Four of these hold a drone's battery tray between its legs, 400 a year in all. One design should fit every leg.

The leg is a 20 mm round tube, 22.5 degrees off plumb, and must not be drilled. Measure down its axis from the body's underside. At 165.5 mm the axis of a level 12 mm rail passes 23.9 mm from the leg's axis, on the inner side, square to the plane in which the leg leans. The rail has an upright 3.4 mm hole at that place. The tray's flat top lies 8.5 mm below the rail's axis, and one M3 x 25 bolt comes up through tray and rail, with a nut on top.

A 2 m/s touchdown, stopped over about 12 mm, puts 350 N downward on each rail joint. Outdoor use, with grit and damp grass.

An undrilled leg means gripping by friction. The clamp is a split collar, 34 mm long, with a 20.1 mm bore, a 25 mm outside and a 1.5 mm slit along its full length. Two M3 screws, 17 mm apart, pinch it through lugs on the outer side, where a key reaches them.

Along the leg the load is 350 x cos 22.5 = 323 N. Two screws at about 1 kN each resist about π x 0.15 x 2,000 = 940 N, an estimate to be checked by a pull test.

On the inner side an arm 17 mm wide ends in a level block, 17 mm high. Its underside lies flat on the tray and the rail passes through a 12.1 mm bore, so one upright bolt ties tray, rail and clamp.

The shape is symmetrical about the leg's leaning plane, so the same piece fits all four legs. It is milled from 6061 bar in three set-ups; the bolt hole is then drilled in a jig.

The model, in FreeCAD:

```python
"""Tray clamp."""

import FreeCAD as App
import Part
from FreeCAD import Vector
import math

ARM_Z = 440
M3_CLEAR = 3.4
BOTTOM_T = 2.5
CLAMP_H = 21
FLOOR_Z = ARM_Z - CLAMP_H
BELLY_Z = FLOOR_Z - BOTTOM_T
SLIT, SLIT_SAW = 1.5, 40
SPLAY = 22.5
LEG_SEAT = 20.1
COLLAR_OD = 25
SKID_X = 252
FOAM_D = 35
SKID_Z = FOAM_D / 2
LEG_RUN = (BELLY_Z - SKID_Z) / math.cos(math.radians(SPLAY))
LEG_TOP_X = SKID_X - LEG_RUN * math.sin(math.radians(SPLAY))
LEG_SLIT_END = (29, 33)
LUG_OUT, LUG_R, LUG_W, LUG_FOOT, LUG_FILLET, RIB_FILLET = 16.5, 4.2, 14, 12.7, 2.6, 6.2
TRAY_Z = 246
TRAY_COLLAR = (145, 179)
TRAY_PINCH = (153.5, 170.5)
RAIL_X = 128
RAIL_BLOCK = 17
RAIL_SEAT = 12.1


def rod(d, start, end):
    return Part.makeCylinder(d / 2, (end - start).Length, start, end - start)


def on_leg(x, z):
    """A point given level and plumb from the leg's top, in the leg's own x and z."""
    c, s = math.cos(math.radians(SPLAY)), math.sin(math.radians(SPLAY))
    return x * c + z * s, x * s - z * c


RAIL_AT = (RAIL_X - LEG_TOP_X, TRAY_Z + RAIL_BLOCK / 2 - BELLY_Z)
TRAY_ARM = 37


def collar_plan(start, end, arm):
    """A collar along the leg, with the rib that its lugs are cut from, and the one for an arm on the inner side."""
    h = end - start
    collar = Part.makeCylinder(COLLAR_OD / 2, h, Vector(0, 0, start))
    rib = Part.makeBox(LUG_OUT + LUG_R, LUG_W, h, Vector(0, -LUG_W / 2, start))
    arm_rib = Part.makeBox(arm, RAIL_BLOCK, h, Vector(-arm, -RAIL_BLOCK / 2, start))
    s = collar.multiFuse([rib, arm_rib]).removeSplitter()
    corners = [
        e for e in s.Edges
        if abs(e.BoundBox.ZLength - h) < 0.01
        and abs(e.CenterOfMass.x) < LUG_FOOT
        and abs(e.CenterOfMass.y) > 1
    ]
    return s.makeFillet(RIB_FILLET, corners)


def collar_side(start, end, screws, rail):
    """The same seen from the front: two lugs on the outer side, the rail's block on the inner one."""
    w, half = 2 * COLLAR_OD, RAIL_BLOCK / 2
    s = Part.makeBox(2 * LUG_FOOT, w, end - start, Vector(-LUG_FOOT, -w / 2, start))
    parts = []
    for z in screws:
        parts.append(Part.makeBox(LUG_OUT, w, 2 * LUG_R, Vector(0, -w / 2, z - LUG_R)))
        parts.append(rod(2 * LUG_R, Vector(LUG_OUT, -w / 2, z), Vector(LUG_OUT, w / 2, z)))

    block = Part.makeBox(2 * RAIL_BLOCK, w, RAIL_BLOCK, Vector(-half, -w / 2, -half))
    block = block.makeFillet(3, [e for e in block.Edges if abs(e.CenterOfMass.y) < 0.01 and e.BoundBox.YLength > w - 1])
    block.Placement = App.Placement(rail, App.Rotation(Vector(0, 1, 0), -SPLAY))
    parts.append(block)

    s = s.multiFuse(parts).removeSplitter()
    feet = [
        e for e in s.Edges
        if e.BoundBox.YLength > w - 1
        and abs(e.CenterOfMass.y) < 0.01
        and abs(abs(e.CenterOfMass.x) - LUG_FOOT) < 0.01
        and start + 1 < e.CenterOfMass.z < end - 1
    ]
    return s.makeFillet(LUG_FILLET, feet)


def pinch_cuts(start, end, screws):
    """The collar's bore with its lead-in, and the screw holes."""
    r = LEG_SEAT / 2
    bore = Part.makeCylinder(r, end - start - 0.5, Vector(0, 0, start))
    lead_in = Part.makeCone(r, r + 0.5, 0.5, Vector(0, 0, end - 0.5))
    return [bore.fuse(lead_in), *[rod(M3_CLEAR, Vector(LUG_OUT, -LUG_W, z), Vector(LUG_OUT, LUG_W, z)) for z in screws]]


def make_tray_clamp():
    """Its origin is where the leg's axis meets the body's underside; z runs down the leg, x toward its outer side."""
    start, end = TRAY_COLLAR
    x, z = on_leg(*RAIL_AT)
    rail = Vector(x, 0, z)
    p = collar_plan(start, end, TRAY_ARM).common(collar_side(start, end, TRAY_PINCH, rail))
    for tool in pinch_cuts(start, end, TRAY_PINCH):
        p = p.cut(tool)
    p = p.cut(Part.makeBox(SLIT_SAW, SLIT, end - start + 2, Vector(LEG_SLIT_END[0] - SLIT_SAW / 2, -SLIT / 2, start - 1)))

    across = Vector(0, RAIL_BLOCK, 0)
    plumb = Vector(math.sin(math.radians(SPLAY)), 0, -math.cos(math.radians(SPLAY))) * RAIL_BLOCK
    p = p.cut(rod(RAIL_SEAT, rail - across, rail + across))
    p = p.cut(rod(M3_CLEAR, rail - plumb, rail + plumb))
    return p.removeSplitter()


result = make_tray_clamp()
Part.show(result)
```
